The arms of a spraying quadcopter are carbon tubes with a 37 mm bore and a 1.5 mm wall, too thin to hold a thread or to stand a clamp by themselves, so a part is needed inside the tube wherever either occurs. At some places M3 countersunk screws come in radially, either one from above or four at 90 degrees, with their tips ending 12 to 14 mm from the tube's axis; at others a 6 mm wide band round the outside is drawn up with about 1 kN. Power and signal leads must pass through a clear way of at least 20 mm, and one part should serve all places, which makes 24 per aircraft and 24,000 a year.

At 24,000 a year a die casting in A380 pays, and one shape for every place keeps it to one die.

The ring is 36.7 mm outside, which leaves 0.15 mm all round for glue in the 37 mm bore, and both edges have a 0.5 mm lead. It is 6 mm wide, like the bands that press on it. Between its lugs the wall is 2.35 mm at mid-width. If the ring took a band's whole 1 kN, the stress would be 1,000 / 13.5 mm² = 74 MPa.

Four lugs, 7 mm wide, reach in to 12.5 mm from the axis. Each has a radial M3 thread nearly 6 mm long, so the same ring takes one screw or four. Between the lugs' tips a 25 mm circle stays open for the leads, or about 24 mm once the longest-reaching screws are in.

The inside has 2 degrees of draft each way from the middle, so that two cores can withdraw. The threads are tapped afterwards.

The part in build123d (millimetres):

```python
"""Support ring."""

from build123d import *

TUBE_D = 40
TUBE_BORE = 37
RAW_PLAY = 0.3
DIE_DRAFT = 2  # degrees, inside the ring, each way from the middle of its width, where the two cores meet
X, Y, Z = Vector(1, 0, 0), Vector(0, 1, 0), Vector(0, 0, 1)
CUT = Mode.SUBTRACT
RING_W = 6
RING_BORE = 32
RING_LUG_W = 7
RING_LUG_R = 12.5
RING_LEAD = 0.5


def rod(d, start, way, length, mode=Mode.ADD, end_d=None):
    plane = Plane(start, z_dir=way)
    add(Solid.make_cone(d / 2, end_d / 2, length, plane) if end_d else Solid.make_cylinder(d / 2, length, plane), mode=mode)


def hole(d, start, way, length, end_d=None):
    rod(d, start, way, length, CUT, end_d)


def die_cores(opening, width):
    """The two drafted cores that form an opening along X, and meet on its outline in the middle of the piece."""
    with BuildPart() as cores:
        extrude(opening, width / 2, dir=X)
        draft(cores.faces().filter_by(Plane.YZ, reverse=True), Plane.YZ, -DIE_DRAFT)
        mirror(about=Plane.YZ)
    return cores.part


RADIAL = (Z, Y, -Z, -Y)


def support_ring_blank():
    with BuildPart() as ring:
        with BuildSketch(Plane.YZ):
            Circle((TUBE_BORE - RAW_PLAY) / 2)
        extrude(amount=RING_W / 2, both=True)
        chamfer(ring.edges().filter_by(GeomType.CIRCLE), RING_LEAD)
        with BuildSketch(Plane.YZ) as eye:
            Circle(RING_BORE / 2)
            with PolarLocations(RING_LUG_R + 4, 4):
                RectangleRounded(8, RING_LUG_W, 1, mode=CUT)
        add(die_cores(eye.sketch, RING_W), mode=CUT)
    return ring.part


with BuildPart() as ring:
    add(support_ring_blank())
    for way in RADIAL:
        hole(3, (0, 0, 0), way, TUBE_D)

result = ring.part
```
